- Cross member at the top and bottom of a backrest frame for a salon chair.
- Datum: middle of the frame.
- Uprights: inner faces at 199 mm to each side. One 3.5 × 45 mm wood screw comes through each, on the rail's centre line, and reaches 23 mm past that face.
- Plywood boards are glued to the front and rear of the frame, 30 mm apart.
- The lower rail also takes the cover. Vinyl is turned under it and fixed from below with staples whose legs enter the wood by 12 mm.
- A client's push on the back puts up to 280 N on each rail, spread along it.
- Dry, inside the upholstery.
- Top and bottom are to be the same piece: 3,000 a year.

Since one piece serves both places, the lower rail sets its height. Staples come up 12 mm from below and the end screws lie on the centre line. At 36 mm high, the screws are 18 mm up and pass about 4 mm above the staple points.

The other sizes follow from the frame: 398 mm long between the uprights, and 30 mm deep so that both boards glue to it.

Pine holds staples well and is cheap. Spread over the length, 280 N bends the rail by 280 × 398 / 8 = 14 N m, or 2.6 MPa, so strength asks for nothing more.

Each end has a 2.4 mm pilot hole, 30 mm deep. It keeps the screw straight, and keeps it from splitting the end grain. The rail is sawn square and drilled, and fits either way up.

The model, in OpenSCAD:

```openscad
// Back rail. x = 0 and y = 0 are the middle of the frame; z = 0 is the rail's upper face, not the frame's mid-height.

$fn = 96;

BACK_WIDTH = 444;
VINYL = 1;
TIMBER = 22;
PILOT_D = 2.4;
PILOT_L = 30;
BACK_FRAME_T = 30;
BACK_RAIL_H = 36;
STILE_X = BACK_WIDTH / 2 - VINYL;
START = TIMBER - STILE_X;
END = STILE_X - TIMBER;
eps = 0.01;

// The room of a drilled hole, with its 118 degree point.
module drilled(d, depth) {
    rotate_extrude()
        polygon([[0, -eps], [d / 2, -eps], [d / 2, depth], [0, depth + 0.3 * d]]);
}

difference() {
    translate([START, -BACK_FRAME_T / 2, -BACK_RAIL_H])
        cube([END - START, BACK_FRAME_T, BACK_RAIL_H]);
    for (end = [[START, 1], [END, -1]])
        translate([end[0], 0, -BACK_RAIL_H / 2])
            rotate([0, end[1] * 90, 0])
                drilled(PILOT_D, PILOT_L);
}
```
